The sheet cover over a machine's air valve is open along its rear side. Close it with a panel that also holds that side of the cover down.

- The cover's body is 1.5 mm steel sheet. Between top and bottom the opening is 171 mm high; the outer end's inside face is 262.5 mm from the valve block.
- The panel is to lie flush with the body's rear edges, 68 mm behind the cover's centreline.
- The block has two M5 threads, 78 mm behind that centreline and 74 mm above and below its middle.
- Behind the centreline the block's face goes on to 92 mm.
- It is welded to the body, then painted with it. Coolant and chips outside.

Twelve a year.

One bend is enough. A flat panel of 1.5 mm DC01 closes the opening, and its last 17 mm is folded outward as a flange that lies on the valve block. The sheet is the same thickness and steel as the body, so the seams weld evenly without burning through.

A panel 171 mm wide, exactly the height of the opening, would have no play and might jam between top and bottom. This one is 170.6 mm wide, which leaves 0.2 mm at each seam. Its far edge butts against the inside of the end. Three faces of the body therefore place it in height, to 0.2 mm either way, and in length, but none stops it from sinking in. A straight flat bar is laid across the body's rear edges, and a clamp that reaches in through the cover's open mouth pulls the panel against it. That holds it flush while it is tacked, and no other fixture is needed. Its outside comes flush with those edges, which leaves a seam that can be dressed.

The flange has two 6 mm holes for the M5 screws, 10 mm out from the panel, which leaves room for the screw heads beside it. It ends 85 mm behind the centreline, still on the block. The wider holes take up what the welding pulls.

CAD program (build123d, mm):

```python
"""Valve cover side.

x = 0 is the cover's centreline, and its rear lies toward -x; y = 0 is the middle of its height.
z = 0 is the outside of the cover's outer end, and the valve block's face lies at z = 264.
COVER_X is the cover's place on the machine, and drops out of the holes' places.
"""

from build123d import *

COVER_X, COVER_W, COVER_H, COVER_L = -620, 136, 174, 264
COVER_BOLTS = [(COVER_X + a * (COVER_W / 2 + 10), dz) for a in (-1, 1) for dz in (-74, 74)]
SHEET = 1.5
TAB = 17
SEAM = 0.2  # the gap of a corner that is welded
SHEET_HOLE = {5: 6, 6: 7}  # wider, for covers and shims
PX = (1, 0, 0)
PY = (0, 1, 0)
UP = (0, 0, 1)
DOWN = (0, 0, -1)
STANDING = (Align.CENTER, Align.CENTER, Align.MIN)
CUT = Mode.SUBTRACT


def place(origin, z_dir=UP, x_dir=None):
    return Location(Plane(origin=origin, x_dir=x_dir or (PY if abs(z_dir[0]) > 0.9 else PX), z_dir=z_dir))


def outline_on(plane, corners):
    """A polygon; a third number rounds that corner."""
    with BuildSketch(plane, mode=Mode.PRIVATE) as outline:
        Polygon(*[c[:2] for c in corners], align=None)
        for c in corners:
            if len(c) > 2:
                fillet(outline.vertices().sort_by_distance((*c[:2], 0))[0], c[2])
    return outline.sketch


def slab(corners, start, end, plane=Plane.XY, mode=Mode.ADD):
    """Extrudes an outline between two heights over a plane."""
    extrude(outline_on(plane.offset(start), corners), end - start, dir=plane.z_dir, mode=mode)


def rod(points, along, d, length, mode=Mode.ADD):
    with Locations(*[place(p, along) for p in points]):
        Cylinder(d / 2, length, align=STANDING, mode=mode)


def drill(points, along, d, depth):
    rod(points, along, d, depth, CUT)


def folded(line, start, end, plane, t=SHEET):
    """A bent strip: line is its section's one face, the metal lies to the left; a third number is a bend's inside radius, if that isn't t."""
    spots = [Vector(corner[:2]) for corner in line]
    lefts = [(b - a).normalized().rotate(Axis.Z, 90) for a, b in zip(spots, spots[1:])]
    face, back = [line[0]], [tuple(spots[0] + lefts[0] * t)[:2]]
    for (x, y, *radius), before, after in zip(line[1:], lefts, lefts[1:]):
        r, across, outer = (radius or [t])[0], (before + after) * t / (1 + before.dot(after)), before.cross(after).Z > 0
        face.append((x, y, r + t if outer else r))
        back.append((x + across.X, y + across.Y, r if outer else r + t))
    slab([*face, line[-1], tuple(spots[-1] + lefts[-1] * t)[:2], *back[::-1]], start, end, plane)


x, y = -COVER_W / 2, COVER_H / 2 - SHEET - SEAM
with BuildPart() as piece:
    folded([(x - TAB, COVER_L - SHEET), (x, COVER_L - SHEET), (x, SHEET)], -y, y, Plane.XZ)
    drill([(at - COVER_X, dz, COVER_L) for at, dz in COVER_BOLTS if at < COVER_X], DOWN, SHEET_HOLE[5], SHEET)

result = piece.part
```
